- This piece carries the left side of a lowered scissor lift, so that its rams needn't.
- It is welded onto the level foot of a track, steel 3 mm thick and 58 mm wide, and powder coated with it. Datum: the foot's upper face, its inner edge and its front end.
- The scissor arm comes down centred 2 mm inboard of that inner edge. Its underside is 25.4 mm wide and rises toward the rear at 4.8 degrees.
- A 25 × 25 × 4 mm polyurethane pad lies between rest and arm. The pad's seat must be centred 53.2 mm above the foot and 13 mm behind its front end.
- Load: 2.5 kN downward at each lowering.
- Greenhouse air, humid.
- 300 a year.

The arm's centre lies just outside the track's foot, so an upright post would stand half on nothing. I lean the post 18 degrees instead. Over 53.2 mm of height that moves its base 17 mm outboard, and the whole base lands on the foot.

A 25.4 mm square S235 bar matches both arm and pad. The offset load bends it by 2,500 × 17.3 = 43,000 N mm; divided by 2,731 mm³, that is 16 MPa. A tube would do for strength, but would need a cap to carry the pad.

Two saw cuts make the part. The lower one lies level on the track. The upper one is level across the trolley and slopes 4.8 degrees along it, so the pad meets the lowered arm over its full face. The bar's 12.7 mm half-width just fits behind the track's front end.

The model, in CadQuery:

```python
"""Left rest, drawn with its bar upright: the origin is the centre of the pad's seat, y points to the rear and z up the bar.

Fitted, it is turned 18 degrees about y, which brings its lower end outboard, toward -x.
"""

import math
import cadquery as cq

SHEET = 3.04
BLOCK_H = 36.5
TOP_Z = 336
REST_BAR = 25.4
REST_Y = 843
REST_LEAN = 18
PAD_T = 4
ARM_H = 44.45
LOWEST = 4.8
FOOT_Y = 105
FOOT_Z = TOP_Z + BLOCK_H
OUTER_DOUBLER = (15.875, 310)
REST_Z = FOOT_Z + (REST_Y - FOOT_Y) * math.tan(math.radians(LOWEST)) - (ARM_H / 2 + OUTER_DOUBLER[0] + PAD_T) / math.cos(math.radians(LOWEST))
REST_L = (REST_Z - TOP_Z - SHEET) / math.cos(math.radians(REST_LEAN))


def make_right_rest():
    """Leans in from its track to under the outer arm."""
    lean = math.radians(REST_LEAN)
    slope = math.radians(LOWEST)
    half = REST_BAR / 2
    drop = half * math.tan(lean)
    seat = cq.Plane(
        origin=(0, 0, 0),
        xDir=(math.cos(lean), 0, -math.sin(lean)),
        normal=(math.cos(slope) * math.sin(lean), -math.sin(slope), math.cos(slope) * math.cos(lean)),
    )
    above_seat = cq.Workplane(seat).rect(4 * REST_BAR, 4 * REST_BAR).extrude(2 * REST_BAR)
    return (
        cq.Workplane("XZ")
        .polyline([(-half, -REST_L + drop), (half, -REST_L - drop), (half, REST_BAR), (-half, REST_BAR)])
        .close()
        .extrude(half, both=True)
        .cut(above_seat)
    )


result = make_right_rest().mirror("YZ")
```
